Each lifting shaft of an adjustable bed turns between two brackets welded under the frame's side rails. The rail is 20 mm wide with a flat underside, and the shaft's axis runs 19 mm below it, across the bed. The shaft turns on a plastic bush of 12 mm outside diameter and 7 mm length, with a 1 mm flange, pressed into the bracket. The shaft's end face and its screw head leave 10 mm between them for bush, bracket and 1.5 mm of end play on each side. With a user sitting on one corner of the lifted foot end, a bracket sees up to 5 kN, mostly along the bed. Our works needs 16,000 a year.

A flat plate on edge is enough, since the load lies in its plane. I stamp it from 4 mm S235 as a triangle, with a 45 mm flat at the rail and rounded to a 13 mm radius about the shaft's axis. That leaves 7 mm of steel round the 12 mm bush hole.

The wide top is there for the pull along the bed: 5 kN x 19 mm = 95 Nm on 1350 mm³ gives 70 MPa at the weld. The bush bears on the plate at 5000 / (12 x 4) = 104 MPa. That is light for the steel, but the plastic bush has still to be tested at it.

With 4 mm of plate, the 7 mm bush and its flange fit the 10 mm space and keep the end play. The hole is reamed for the press fit and stays bare when the frame is coated. The top corners have a 2 mm radius for the die.

The model, in CadQuery:

```python
"""Shaft bracket, drawn lying flat: the origin is on the shaft's axis, which runs along Z, and +Y is up, toward the rail."""

import math
import cadquery as cq

LEG_H = 250
PLATE = 4
SHAFT_Z = 231
BRACKET_R = 13
BUSH_D = 12

top = LEG_H - SHAFT_Z
half = (top + 2 * BRACKET_R) * math.tan(math.radians(30))

result = (
    cq.Workplane("XY")
    .polyline([(0, -2 * BRACKET_R), (half, top), (-half, top)])
    .close()
    .extrude(PLATE / 2, both=True)
    .edges("|Z")
    .edges("<Y")
    .fillet(BRACKET_R)
    .edges("|Z")
    .edges(">Y")
    .fillet(PLATE / 2)
    .faces(">Z")
    .workplane(origin=(0, 0, 0))
    .hole(BUSH_D)
)
```
